- Job: cushions the waist belt of a walking exoskeleton against the wearer's back, flanks and hip bones.
- Datum: centre of the back plate's front face at belt height; X forward, Y left, Z up.
- It lies on a metal band whose inner face is flat at X 8 between Y ±62, then turns at 92 mm radius about (100, ±62), runs 12 mm straight and turns on about (112, ±62). The band ends 20° past the flanks. It is 64 mm high at the back and narrows to 34 mm at its ends.
- Band and belt drop 11° toward the front. The belt is 74 mm high.
- Four screw heads of 9 mm in the band at Y ±48, Z ±20 must stay reachable.
- A 2 mm hexagon key must pass straight along X at Y ±80, Z −20 and Y ±72, Z +20, to the battery hood's screws in the back plate. The holes for it are 6 mm and run radially through belt, band and pad.
- Load: the band's ends press on the hip bones with up to about 300 N a side.
- Worn over clothes. 30 a year.

The pad has to put something soft between a stiff band and bone, most of all at the band's two ends. I cut it from 8 mm foam, flat, and lay it round the band. If the last 50 mm of the band, some 40 mm high on average, carries the 300 N, the foam there bears 300 / (50 × 40) = 0.15 MPa, or 150 kPa. Soft upholstery foam goes flat well below that, and the hip bone would feel the metal. So the foam must be a firm closed-cell EVA that gives no more than half its thickness at 150 kPa, which leaves 4 mm over the band's ends; press a sample before the first pad is cut.

It runs 10° past each end of the band, so the metal edge never meets the wearer. It is 70 mm high, which keeps it 2 mm inside the belt's edges above and below. The strip follows the 11° drop, so it covers the band all the way forward.

Four 10 mm holes sit over the 9 mm screw heads, so the belt can come off without peeling the pad. Four 6 mm holes let the key through on the lines given. Foam needs no other features: it is glued to the band.

CAD program (build123d, mm):

```python
"""Belt pad."""

from math import asin, cos, degrees, radians, sin, tan
from build123d import *

SIDES = (-1, 1)
PACK_Z = 964.2


def polar(radius, angle):
    return radius * cos(radians(angle)), radius * sin(radians(angle))


def both(points):
    """The points and their mirror images across X."""
    return [(x, s * y) for x, y in points for s in SIDES]


def across(points):
    """The points and their mirror images across Y."""
    return [(s * x, y) for x, y in points for s in SIDES]


BELT_W, BELT_T, BELT_R, BELT_FLAT, BELT_SIDE, BELT_Z, BELT_DIP = 74, 4, 100, 62, 12, PACK_Z + 96, 11
BELT_SCREWS = across(both([(48, 20)]))
BELT_PAD_T = 8
PELVIC_BAND_T = 4
PELVIC_HORN = 20
HOOD_SCREWS = across([(80, 76), (72, 116)])
UP = (Align.CENTER, Align.CENTER, Align.MIN)


def holes(points, d, mouth, bottom, lead=0.0, plane=Plane.XY):
    """Holes along the plane's Z from mouth to bottom, with a 45 degree lead-in at the mouth."""
    way = 1 if bottom > mouth else -1
    with Locations(*[plane.location * Pos(x, y, mouth) * Rot(90 - 90 * way, 0, 0) for x, y in points]):
        Cylinder(d / 2, abs(bottom - mouth), align=UP, mode=Mode.SUBTRACT)
        if lead:
            Cone(d / 2 + lead, d / 2, lead, align=UP, mode=Mode.SUBTRACT)


def outline(points, radius=0.0, plane=Plane.XY):
    """A polygon with rounded corners: one radius for all, or one for each."""
    radii = radius if isinstance(radius, (list, tuple)) else [radius] * len(points)
    area = sum(a[0] * b[1] - a[1] * b[0] for a, b in zip(points, [*points[1:], points[0]]))
    with BuildSketch(plane) as sketch:
        Polygon(*(points if area > 0 else points[::-1]), align=None)
        for point, r in zip(points, radii):
            if r:
                fillet(sketch.vertices().sort_by_distance((*point, 0))[0], r)
    return sketch.sketch


def band_section(start, heading, moves, thickness, plane=Plane.XY):
    """The section of a bent strip. Its right face follows moves: a length, or (inner radius, angle to the left)."""
    at, edges = Vector(start), []
    left = lambda angle: Vector(polar(1, angle + 90))
    edges.append(Edge.make_line(at, at + left(heading) * thickness))
    for move in moves:
        if isinstance(move, tuple):
            radius, angle = move
            reach = radius + thickness if angle > 0 else -radius
            centre = at + left(heading) * reach
            edges += [Edge.make_three_point_arc(*[centre - left(heading + angle * f) * r for f in (0, 0.5, 1)]) for r in (reach, reach - thickness)]
            heading += angle
            at = centre - left(heading) * reach
        else:
            end = at + Vector(polar(move, heading))
            edges += [Edge.make_line(at + left(heading) * t, end + left(heading) * t) for t in (0, thickness)]
            at = end
    edges.append(Edge.make_line(at, at + left(heading) * thickness))
    return plane * Face(Wire(edges))


def webbing(path, width, height):
    """A strip that stands on edge along a path; height(x, y) gives the height of its middle. The width is a size, or such a function too."""
    (x, y), heading, moves, thickness = path
    stations = [Pos(x, y) * Rot(0, 0, heading)]
    for move in moves:
        if isinstance(move, tuple):
            count, reach = round(move[1] / 10), move[0] + thickness
            step = Pos(0, reach) * Rot(0, 0, move[1] / count) * Pos(0, -reach)
        else:
            count = round(move / 12)
            step = Pos(move / count, 0)
        for _ in range(count):
            stations.append(stations[-1] * step)
    stations = [stations[0] * Pos(-12, 0), *stations, stations[-1] * Pos(12, 0)]
    sections = []
    for at in stations:
        x, y, _ = at.position
        half = (width(x, y) if callable(width) else width) / 2
        sections.append(Pos(0, 0, height(x, y)) * at * outline([(-2, -half), (thickness + 2, -half), (thickness + 2, half), (-2, half)], plane=Plane.YZ))
    loft(sections)
    extrude(band_section(*path), 100, both=True, mode=Mode.INTERSECT)


BELT_DEPTH = 2 * BELT_R + BELT_SIDE
BELT_FALL = BELT_DEPTH * tan(radians(BELT_DIP))
BELT_PAD_R = BELT_R - BELT_T - PELVIC_BAND_T - BELT_PAD_T


def belt_lining(radius, thickness, horn):
    """The path of a layer inside the belt, from so many degrees ahead of one flank round the back to the other."""
    x, y = polar(radius + thickness, 90 - horn)
    half = [(radius, horn), BELT_SIDE, (radius, 90)]
    return (BELT_R + BELT_SIDE + x, BELT_FLAT + y), 180 - horn, [*half, 2 * BELT_FLAT, *half[::-1]], thickness


BELT_PAD_PATH = belt_lining(BELT_PAD_R, BELT_PAD_T, PELVIC_HORN + 10)


def belt_height(x, _):
    """The belt is cut to dip from the small of the back to the buckle."""
    return -BELT_FALL * x / BELT_DEPTH


def key_holes():
    """A hexagon key reaches the hood's screws through belt, band and pad."""
    for y, z in HOOD_SCREWS:
        centre = (BELT_R, BELT_FLAT * y / abs(y), PACK_Z + z - BELT_Z)
        angle = degrees(asin((y - centre[1]) / ((BELT_R + BELT_PAD_R) / 2)))
        holes([(0, 0)], 6, BELT_R + 1, BELT_PAD_R - 1, plane=Plane(centre, z_dir=(*polar(1, 180 - angle), 0)))


with BuildPart() as part:
    webbing(BELT_PAD_PATH, BELT_W - 4, belt_height)
    key_holes()
    holes(BELT_SCREWS, 10, 0, BELT_R - BELT_PAD_R, plane=Plane.YZ)

result = part.part
```
